- Tray for four AA cells (up to 14.5 × 50.5) in a toy, loaded from below.
- Datum: face for the cover z = 0, up positive; centre of the cells x = y = 0; mm.
- Cells lie along x at y ±8 and ±24, axis z 7.6, in alternate directions.
- Contact plates, 0.4 thick and 13.3 high, stand on z 2 with inner faces at x ±27.65. Left (+x): 30.4 wide at y ±16. Right: 30.4 at y 0, 14.4 at y ±24.
- Each cell's spring pushes the end walls apart with about 6 N.
- Lid: z 15.4, 2.6 screws from above at (0, −36.3) and (0, 38.3).
- Cover: two tabs, 14 wide and 2 high, enter forward at x ±16 as far as y −37.8. Its screw needs an M2.5 insert, 3.5 × 4, at (0, 38.3), mouth z 3.
- Chassis opening: x ±30.05, y −40.2 to 33.8, with a 10 wide extension to y 46.8; floor top z 3.1, to stand on.
- 50,000 a year.

Springs push for years, and plastic walls creep. The end walls are only about 1.7 mm thick after draft, since the opening leaves no more, so I tie them together: three dividers, 1.3 mm thick and up to z 6.4, run between the cells from wall to wall.

The part is moulded in ABS. T-shaped ribs form slots into which the plates drop from above, and the lid then keeps them there without glue or rivets.

Ahead of the cells is a hollow toe. The cover's tabs pass through two notches into it and lap its floor by 3.9 mm. That holds the cover's front without a screw.

The rear boss takes the lid's screw from above and the brass insert from below, so one boss serves both. The insert's hole is 3.2 mm wide: in one of 3.5 mm, just like the insert, nothing would grip the brass and the cover's screw could pull it out. The insert is pressed in hot, so that the ABS flows into its knurls and doesn't crack. Four ribs on the outside end as feet on the chassis floor and carry the pack.

The model, in CadQuery:

```python
"""Battery bottom."""

import math
import cadquery as cq

UP = (0, 0, 1)
DOWN = (0, 0, -1)
WALL = 1.6
SKIN = 1.8
CORE_DRAFT = 0.6
PLAY = 0.2
PILOT = 2.1
FLOOR_Z = 18.5
PACK_Z = 17
PACK_H = 15.4
CELL_L = 50.3
CELL_PITCH = 16
CELL_SPRING_L = 4.4
CONTACT_T = 0.4
CONTACT_Z = 2
DIMPLE_H = 0.6
CONTACT_X = (CELL_L + CELL_SPRING_L + DIMPLE_H) / 2
GUIDE_Z, GUIDE_HALF, GUIDE_PLAY = 6.4, 1.9, 0.12  # each plate stands in two edge slots, and the lid keeps it there
DIVIDER_T, DIVIDER_SHORT = 1.3, 0.8  # between the cells; those of the pack's bottom tie its walls against the springs, and rise short of the plates
BAY_X, BAY_Y = CONTACT_X + CONTACT_T, 2 * CELL_PITCH
PACK_X, PACK_END, PACK_TOE = BAY_X + SKIN, BAY_Y + WALL, -40
PACK_SCREWS = [(0, -36.3), (0, 38.3)]
PACK_FEET = [(-17, PACK_TOE), (17, PACK_TOE), (-22, PACK_END), (22, PACK_END)]  # ribs that stand on the chassis floor
DOOR_T = 1.5
DOOR_TABS = (-16, 16)
DOOR_TAB_W = 14
DOOR_TAB_T = 2
DOOR_CUP = 3
INSERT_D = 3.5
INSERT_HOLE = 3.2  # narrower than the insert, which is pressed in hot
INSERT_L = 4
PACK_MID = 9.5


def slope(angle):
    return math.tan(math.radians(angle))


def oblong(x0, x1, y0, y1, corner=0.0):
    """A rectangle between two corners, which may be rounded."""
    sketch = cq.Sketch().polygon([(x0, y0), (x1, y0), (x1, y1), (x0, y1), (x0, y0)])
    return sketch.vertices().fillet(corner).reset() if corner else sketch


def drafted(shape, start, end, draft):
    """A sketch drawn at height start and extruded to end, narrowing by the draft."""
    return cq.Workplane("XY", origin=(0, 0, start)).placeSketch(shape).extrude(end - start, taper=draft)


def peg(at, d, length, way=UP, draft=0.0):
    """A round feature of diameter d at its start, which widens along its way by the draft."""
    at, way = cq.Vector(*at), cq.Vector(*way)
    if draft:
        solid = cq.Solid.makeCone(d / 2, d / 2 + length * slope(draft), length, at, way)
    else:
        solid = cq.Solid.makeCylinder(d / 2, length, at, way)
    return cq.Workplane(obj=solid)


def pilot(mouth, depth, way):
    """The cored hole of a thread-forming screw, with its lead-in."""
    return peg(mouth, PILOT + 0.1, depth, way, -CORE_DRAFT).union(peg(mouth, PILOT + 0.7, 0.4, way, -45))


def cell_bay():
    grow = (PACK_H - CONTACT_Z) * slope(CORE_DRAFT)
    bay = drafted(oblong(-BAY_X - grow, BAY_X + grow, -BAY_Y - grow, BAY_Y + grow), PACK_H, CONTACT_Z, CORE_DRAFT)
    return bay.union(drafted(oblong(-CONTACT_X - 0.05, CONTACT_X + 0.05, -BAY_Y, BAY_Y), -DOOR_T, CONTACT_Z, 0))


def toe_chamber():
    return drafted(oblong(-PACK_X + WALL, PACK_X - WALL, PACK_TOE + WALL, -PACK_END, 0.5), PACK_H, 0, CORE_DRAFT)


def guide_foot():
    return drafted(oblong(CONTACT_X - GUIDE_PLAY - 1, BAY_X + 0.5, -GUIDE_HALF, GUIDE_HALF), 0, CONTACT_Z, 0)


def contact_guides():
    """T-shaped ribs between and beside the plates; x is the wall's side."""
    head = CONTACT_X - GUIDE_PLAY
    guide = (
        drafted(oblong(head - 1, head, -GUIDE_HALF, GUIDE_HALF), CONTACT_Z, GUIDE_Z, 0.5)
        .union(drafted(oblong(head - 0.5, BAY_X + 0.5, -DIVIDER_T / 2, DIVIDER_T / 2), CONTACT_Z, GUIDE_Z, 0.5))
        .union(guide_foot())
    )
    room = drafted(oblong(-PACK_X, PACK_X, -BAY_Y - 0.5, BAY_Y + 0.5), 0, PACK_H, 0)
    return [
        guide.translate((0, k * CELL_PITCH, 0)).rotate((0, 0, 0), (0, 0, 1), turn).intersect(room)
        for turn, places in ((0, (-2, 0, 2)), (180, (-2, -1, 1, 2)))
        for k in places
    ]


def wall_ties():
    """Dividers that tie the two contact walls together. Each rises into a guide at one end, and stands on a foot under a link contact at the other."""
    half, end = DIVIDER_T / 2, CONTACT_X - DIVIDER_SHORT
    tie = (
        drafted(oblong(-end, end, -half, half), CONTACT_Z, GUIDE_Z, 0.5)
        .union(drafted(oblong(-BAY_X, BAY_X, -half, half), 0, CONTACT_Z, 0))
        .union(guide_foot())
        .union(guide_foot().rotate((0, 0, 0), (0, 0, 1), 180))
    )
    return [tie.translate((0, k * CELL_PITCH, 0)) for k in (-1, 0, 1)]


(_, front), (_, rear) = PACK_SCREWS

part = (
    drafted(oblong(-PACK_X, PACK_X, PACK_TOE, PACK_END, 1.5), PACK_H, -DOOR_T, CORE_DRAFT)
    .cut(cell_bay())
    .cut(toe_chamber())
    .cut(drafted(oblong(-40, 40, -BAY_Y - 1, 50), -DOOR_T, 0, 0))
)
for x in DOOR_TABS:
    notch = oblong(x - DOOR_TAB_W / 2 - PLAY, x + DOOR_TAB_W / 2 + PLAY, -PACK_END - 0.3, -BAY_Y + 0.5)
    part = part.cut(drafted(notch, -DOOR_T, DOOR_TAB_T + PLAY, 0))

part = part.union(drafted(oblong(-2.9, 2.9, PACK_TOE + 1, -BAY_Y - 1), 0, PACK_H, CORE_DRAFT))
for rib in contact_guides() + wall_ties():
    part = part.union(rib)
for x, y in PACK_FEET:
    way = math.copysign(1, y)
    foot = oblong(x - 0.8, x + 0.8, *sorted((y - way, y + 2.5 * way)))
    part = part.union(drafted(foot, PACK_H, FLOOR_Z + WALL - PACK_Z + 0.02, CORE_DRAFT))

result = (
    part.union(peg((0, rear, PACK_H), 2 * INSERT_D + 0.3, PACK_H - DOOR_CUP, DOWN, -CORE_DRAFT))
    .union(drafted(oblong(-1, 1, BAY_Y + 1, rear), PACK_H, DOOR_CUP, CORE_DRAFT))
    .cut(pilot((0, front, PACK_H), PACK_H - 1, DOWN))
    .cut(pilot((0, rear, PACK_H), PACK_H - PACK_MID, DOWN))
    .cut(peg((0, rear, DOOR_CUP), INSERT_HOLE, INSERT_L + 1))
)
```
